A patient's calf, up to 110 mm wide, rests for an hour at a time in the steel shell of an ankle trainer, and this lining keeps it off the metal. Measured from the ankle axis, the shell's band runs from 160 to 275 mm up, its inner back face lies 84 mm behind, and its inner corners have a 27 mm radius; two arms, 131.8 mm apart inside, run down from it with their front edge 26 mm ahead and their rear edge about 66 mm behind at the band, 33 mm at 72 mm up and 25 mm near the axis. Strap slots of 53 x 4.5 mm, centred 16.5 mm ahead at 82.5 and 199 mm up, must stay open, and below 38 mm the foot's cradle turns close inside the arms; 3,000 a year, washable.

The pad has to follow a band and two arms without a seam against the skin, so I cut it as one flat piece of cloth-faced foam and turn it into the shell. A steel-rule die cuts the whole outline in one stroke.

Foam 5 mm thick leaves 131.8 - 10 = 121.8 mm between the sides, enough for the 110 mm calf. The front and top edges stay 1 mm inside the shell's, so the foam does not stand past the steel. Each strap slot gets a notch, open to the front and 1 mm clear of the slot, so the webbing can be threaded and the pad still comes out for washing. The arms' lining ends 42 mm above the axis, clear of the turning cradle.

The model, in build123d:

```python
"""Calf pad."""

from build123d import *

SHEET = 3.04
CRADLE_W = 126
SLOT_L, SLOT_W = 53, 4.5
PIVOT_FLANGE_T = 2.6
END_PLAY = 0.3
CHEEK_OUT = CRADLE_W / 2
ARM_IN = CHEEK_OUT + PIVOT_FLANGE_T + END_PLAY
CALF_BACK, CALF_FRONT, CALF_TOP, BAND_BOTTOM, CALF_CORNER_R = -87, 26, 275, 160, 30
ARM_TOP_R = 42
SHIN_SLOT_X, SHIN_SLOT_Z = 16.5, (82.5, 199)
FOAM_T, CALF_PAD_BOTTOM, CALF_PAD_INSET = 5, 42, 1
CALF_PAD_CURVE = [(-54, 134, 20), (-30, 76, 100), (-26.5, CALF_PAD_BOTTOM, 4)]  # its rear edge


def outline(corners):
    """A face through corners (u, v, radius)."""
    with BuildSketch() as sketch:
        with BuildLine():
            FilletPolyline(*[c[:2] for c in corners], radius=[c[2] for c in corners], close=True)
        make_face()
    face = sketch.face()
    return Sketch([face if face.normal_at().Z > 0 else -face])


def channel(width, radius, wall, depth=400):
    """A U-section that opens toward +v, its outer floor on v = 0."""
    with BuildSketch() as sketch:
        with Locations((0, depth / 2)):
            RectangleRounded(width, depth, radius)
            RectangleRounded(width - 2 * wall, depth - 2 * wall, radius - wall, mode=Mode.SUBTRACT)
    return sketch.sketch


def calf_pad_side():
    front, top, corner = CALF_FRONT - CALF_PAD_INSET, CALF_TOP - CALF_PAD_INSET, CALF_BACK + CALF_CORNER_R + 2
    with BuildSketch() as side:
        add(outline([(CALF_BACK - 5, top, 0), (CALF_BACK - 5, BAND_BOTTOM, 0), (corner, BAND_BOTTOM, 0), *CALF_PAD_CURVE,
                     (front, CALF_PAD_BOTTOM, 3), (front, top, ARM_TOP_R - CALF_PAD_INSET)]))
        with Locations(*[(CALF_FRONT, z) for z in SHIN_SLOT_Z]):
            RectangleRounded(2 * (CALF_FRONT - SHIN_SLOT_X) + SLOT_W + 2, SLOT_L + 2, 2, mode=Mode.SUBTRACT)
    return side.sketch


with BuildPart() as part:
    extrude(Pos(CALF_BACK + SHEET, 0) * Rot(0, 0, -90) * channel(2 * ARM_IN, CALF_CORNER_R - SHEET, FOAM_T), amount=CALF_TOP + 10)
    extrude(Plane.XZ * calf_pad_side(), amount=CRADLE_W, both=True, mode=Mode.INTERSECT)

result = part.part
```
